- Top of an operator's console, over a screen.
- Datum: the screen sheet's front surface (back is plus) and the console's top surface (down is minus).
- Two side walls, 490 mm apart inside, stand 6 mm above the top surface and 16 mm ahead of the screen sheet. The roof is welded between them.
- The screen sheet is 3 mm thick and ends 3 mm below the top surface.
- A flat back cover closes the console at 130 mm.
- The screen's window begins 59 mm below the top surface and must stay in view, from a standing operator's eye too.
- Dust settles on it, and things get put on it.
- 12 a year.

Dust would settle in the joint between roof and screen sheet, so the roof runs past it and turns down. It is a single sheet of 5052-H32, 3 mm thick and 490 mm wide, with one fold.

The flat part is 142 mm deep, from the back cover to 12 mm in front of the screen sheet. The brow drops 28 mm. It hides the joint and still leaves 31 mm above the screen's window, so it doesn't cut off the view from above. Its front stays 4 mm behind the side walls' edges, which protect its corners.

At 3 mm it matches the gap left over the screen sheet and can be welded to the thick side walls. The bend has an inside radius of 8 mm, gentle enough for this work-hardened alloy, and gives a rounded edge at eye level.

The model, in CadQuery:

```python
"""Console roof. Upside down, with the brow that overhangs the face folded up."""

import cadquery as cq

CONSOLE_W = 490
CONSOLE_T = 3
CONSOLE_BACK = 130
CONSOLE_BROW, CONSOLE_PROUD = 28, 12
BEND_R = 8  # inside the fold

bend_y = -CONSOLE_PROUD + CONSOLE_T + BEND_R
bend_z = CONSOLE_T + BEND_R

result = (
    cq.Workplane("YZ")
    .moveTo(-CONSOLE_PROUD, CONSOLE_BROW)
    .lineTo(-CONSOLE_PROUD, bend_z)
    .tangentArcPoint((bend_y, 0), relative=False)
    .lineTo(CONSOLE_BACK, 0)
    .lineTo(CONSOLE_BACK, CONSOLE_T)
    .lineTo(bend_y, CONSOLE_T)
    .tangentArcPoint((-CONSOLE_PROUD + CONSOLE_T, bend_z), relative=False)
    .lineTo(-CONSOLE_PROUD + CONSOLE_T, CONSOLE_BROW)
    .close()
    .extrude(CONSOLE_W / 2, both=True)
)
```
